We need the left and right walls for a tabletop nativity stable, 1,200 a year in all, from a laser workshop that wants few different pieces. People look in at the figures through them.

Take zero at the middle of the wall's bottom edge, on the floor's top face.

- The front and back walls are 3 mm thick, with inner faces at ±147. They already stand when this wall is pushed in sideways from outside. Their edge notches are 3 mm deep and 29.25 mm long, with nibs 28.9 mm apart, at heights 27, 85, 143, 209 and 267.
- The 3 mm floor has similar notches, 40.25 mm long with nibs 39.9 mm apart, at -90, 0 and 90. Nothing may stand out below it.
- The roof's underside passes 336 mm above the floor at this wall's outer face and rises inward. It must seat on the front and back walls, not here.

The wall also keeps the stable from leaning forward or back.

Symmetry comes first: with the same tabs at both ends, the wall can't go in the wrong way round. One cutting program makes left and right, as it would for any flat piece that can be turned over. The wall is 3 mm MDF, laser cut.

The notches already carry nibs, so the tabs are plain: five of 29 mm at each end and three of 40 mm below. The end tabs stand out 3 mm and finish flush with the outer faces of the front and back walls. The shoulders between them, 294 mm apart, rest on the inner faces. The feet reach only 2.7 mm, to stay inside the floor.

Two bays, 123 mm wide, give the view. An 18 mm post between them stands over the middle foot. A 15 mm sill, two 14 mm rails and a 25.5 mm top bar join it to the ends, so the frame resists leaning.

The top edge is at 335.5 mm, 0.5 mm clear of the roof. If a loaded panel sags, it comes to rest here.

CAD program (FreeCAD, mm):

```python
"""Side wall."""

import FreeCAD as App
import Part
from FreeCAD import Vector

T = 3  # the board, for every piece
STUB = T - 0.3  # reach of the feet, which must not stand out below a thin floor
DEPTH = 300
EAVE = 336
RAIL = 14
SIDE_STILE = 18
SIDE_POST = 18
WINDOW = (DEPTH - 2 * SIDE_STILE - SIDE_POST) / 2
WINDOW_TOP = 310
WINDOW_R = 10
SIDE_SILL = 15
SIDE_RAIL_HEIGHTS = (56.5, 80.5)  # centre lines
EAVE_GAP = 0.5  # under the roof, so that this seats on the gables
CORNER_TAB = 29
CORNER_TABS = (27, 85, 143, 209, 267)  # at the back as at the front
FOOT_TAB = 40
SIDE_FEET = (-90, 0, 90)

fence_top = SIDE_RAIL_HEIGHTS[-1] + RAIL / 2
rails = [
    Part.makeBox(WINDOW, RAIL, T, Vector(-WINDOW / 2, height - RAIL / 2, 0))
    for height in SIDE_RAIL_HEIGHTS
]

window = Part.makeBox(
    WINDOW, WINDOW_TOP - fence_top, T, Vector(-WINDOW / 2, fence_top, 0)
)
corners = [e for e in window.Edges if e.BoundBox.ZLength > T / 2]
window = window.makeFillet(WINDOW_R, corners)

bay = Part.makeBox(
    WINDOW, SIDE_RAIL_HEIGHTS[-1] - SIDE_SILL, T, Vector(-WINDOW / 2, SIDE_SILL, 0)
)
corners = [
    e
    for e in bay.Edges
    if e.BoundBox.ZLength > T / 2 and e.CenterOfMass.y < SIDE_SILL + 1
]
bay = bay.makeFillet(WINDOW_R, corners).cut(rails).fuse(window)

wall = Part.makeBox(DEPTH - 2 * T, EAVE - EAVE_GAP, T, Vector(-DEPTH / 2 + T, 0, 0))
tabs = [
    Part.makeBox(DEPTH, CORNER_TAB, T, Vector(-DEPTH / 2, height - CORNER_TAB / 2, 0))
    for height in CORNER_TABS
]
feet = [
    Part.makeBox(FOOT_TAB, 2 * STUB, T, Vector(x - FOOT_TAB / 2, -STUB, 0))
    for x in SIDE_FEET
]
wall = wall.multiFuse(tabs + feet).removeSplitter()
for side in (-1, 1):
    wall = wall.cut(bay.translated(Vector(side * (WINDOW + SIDE_POST) / 2, 0, 0)))

result = wall.removeSplitter()
Part.show(result)
```
